A lifting column rises through a cabinet's roof, and the roof's opening is much larger than the column. Please design what closes it from below and carries a loose foam seal.

The roof is 1.5 mm sheet steel. Its opening measures 210 mm across and 342 mm from front to rear. The column is 100 mm across by 150 mm deep, with 9 mm corner radii. It stands in the middle across, with its axis 94 mm ahead of the opening's rear edge. It slides 600 mm and must never touch metal, though the cabinet may sit a few millimetres off when screwed down.

The foam is 15 mm thick and should end flush with the roof's top face. A fixed mast stands under the opening's front part, its top 20 mm below the roof's top face. A cross tube of the cabinet's frame runs 4 mm ahead of the opening's front edge, its top 11 mm below the roof's top face. The part carries only the foam and some dust. Quantity: 200 a year.

The foam needs a floor and an edge, so this is a shallow tray welded under the roof. I cut it from 1.5 mm DC01, the roof's own thickness, and bend up four sides. The roof and tray are powder coated together after welding.

Height is tight. The walls are 15 mm high overall and meet the roof's underside. The floor's top face then lies 15 mm below the roof's top face, which brings the foam flush. The tray's underside is 16.5 mm down and clears the mast by 3.5 mm.

Inside, the walls stand 214 × 346 mm apart, 2 mm outside the opening on every side, so no edge shows from above. Their outer faces are 3.5 mm outside it, so the front wall clears the frame's cross tube by only 0.5 mm: the tray must not be welded on any further forward. The floor's cut-out is 112 × 162 mm with 15 mm corners. That leaves 6 mm all round the column for a cabinet that sits slightly off. The foam narrows this gap and can be centred on the column later.

The part in CadQuery (millimetres):

```python
"""Roof tray. Welded under the roof's opening: it closes the cabinet, and carries the column's seal.
z = 0 is the tray's underside, 16.5 below the roof's top face; y runs to the rear, and the opening's rear edge lies at y = 1112."""

import cadquery as cq

SKIN = 1.5
ROOF_OPENING = (210, 770, 1112)  # wide, from y, to y
TRAY_DEPTH, TRAY_GAP = 15, 6  # a tray under the opening, and its room round the column
MAST = (200, 100, 8, 12)  # w, h, wall, r
MAST_Y = 840
SKIM = 1
RAIL_Y = MAST_Y + MAST[1] / 2 - SKIM
BLOCK = (48, 40, 84)
CARRIAGE = (204, 300, 15)
CARRIAGE_Y = RAIL_Y + BLOCK[1] - SKIM
COLUMN = (100, 150, 6, 9)  # w, h, wall, r
COLUMN_Y = CARRIAGE_Y + CARRIAGE[2] + COLUMN[1] / 2


def channel(workplane, u0, u1, t, radius, depth):
    """The section of a sheet that is flat from u0 to u1, with a flange bent up at each end."""
    outer = t + radius
    return (
        workplane.moveTo(u0, 0)
        .lineTo(u1, 0)
        .tangentArcPoint((outer, outer))
        .lineTo(u1 + outer, depth)
        .lineTo(u1 + radius, depth)
        .lineTo(u1 + radius, outer)
        .tangentArcPoint((-radius, -radius))
        .lineTo(u0, t)
        .tangentArcPoint((-radius, radius))
        .lineTo(u0 - radius, depth)
        .lineTo(u0 - outer, depth)
        .lineTo(u0 - outer, outer)
        .tangentArcPoint((outer, -outer))
        .close()
    )


def round_the_column(gap, height):
    w, h, _, r = COLUMN
    return (
        cq.Workplane("XY")
        .center(0, COLUMN_Y)
        .rect(w + 2 * gap, h + 2 * gap)
        .extrude(height)
        .edges("|Z")
        .fillet(r + gap)
    )


x, y0, y1 = ROOF_OPENING[0] / 2 + 0.5, ROOF_OPENING[1] - 0.5, ROOF_OPENING[2] + 0.5

# the floor with the side flanges, then the front and rear flanges
sides = channel(cq.Workplane("XZ", origin=(0, y1, 0)), -x, x, SKIN, SKIN, TRAY_DEPTH).extrude(y1 - y0)
ends = channel(cq.Workplane("YZ"), y0, y1, SKIN, SKIN, TRAY_DEPTH).extrude(x - 1, both=True)

result = sides.union(ends).cut(round_the_column(TRAY_GAP, SKIN))
```
